The rod-end pin of a toggle clamp is pushed sideways with 9.1 kN when the clamp is shut and fully loaded. A roller at each end of the pin passes that force to a flat, hardened steel track.

The track lies 10.5 mm from the pin's axis, and the opposite wall of the slot 10.7 mm. Along the pin there is room from 8.6 mm to 15 mm from its middle, between a link and the slot's floor, which has a 0.5 mm corner radius. The roller turns on a bought lined bush, 10 mm bore, 12 mm outside and 6 mm long, pressed into it. It rolls 67 mm each way per cycle, greased, for two million cycles. Yearly need: 4,000. The roller's diameter also sets how hard the shut toggle presses the crank on its stop, so rollers are needed in grades 0.02 mm apart, and each clamp gets two of one grade.

Each roller takes 4.6 kN on a narrow line. At 21 mm diameter and 6 mm width, with 5 mm left between the chamfers, the contact pressure is 0.418 x √(4,567 x 206,000 / (5 x 10.5)) = 1,770 MPa. That needs a hard surface with a firm core behind it, so the roller is 100Cr6, hardened right through to 61 HRC.

It is turned from bar, hardened, then ground inside and outside, so that both rollers share the load.

The 21 mm diameter, the middle grade, lies on the track and leaves 0.2 mm at the far wall, so the roller never rubs on both. The 6 mm width matches the bush and leaves 0.4 mm of side play in the room. Chamfers of 0.5 mm clear the radius in the slot's corner. The bore is 12 mm for the bush, with 0.3 mm lead-ins.

CAD program (CadQuery, mm):

```python
"""Roller, middle grade. The origin is on its axis in one end face, not at the pin's middle."""

import cadquery as cq

EYE_LEAD = 0.3
ROLLER_BUSH, BUSH_SEAT_D = (10, 12, 6), 12  # ISO 3547; the seats are 12 H7
ROLLER_D = 21
ROLLER_W = ROLLER_BUSH[2]
FLOOR_R = 0.5

result = (
    cq.Workplane("XY")
    .circle(ROLLER_D / 2)
    .circle(BUSH_SEAT_D / 2)
    .extrude(ROLLER_W)
    .edges("%CIRCLE")
    .edges(cq.selectors.RadiusNthSelector(-1))
    .chamfer(FLOOR_R)
    .edges("%CIRCLE")
    .edges(cq.selectors.RadiusNthSelector(0))
    .chamfer(EYE_LEAD)
)
```
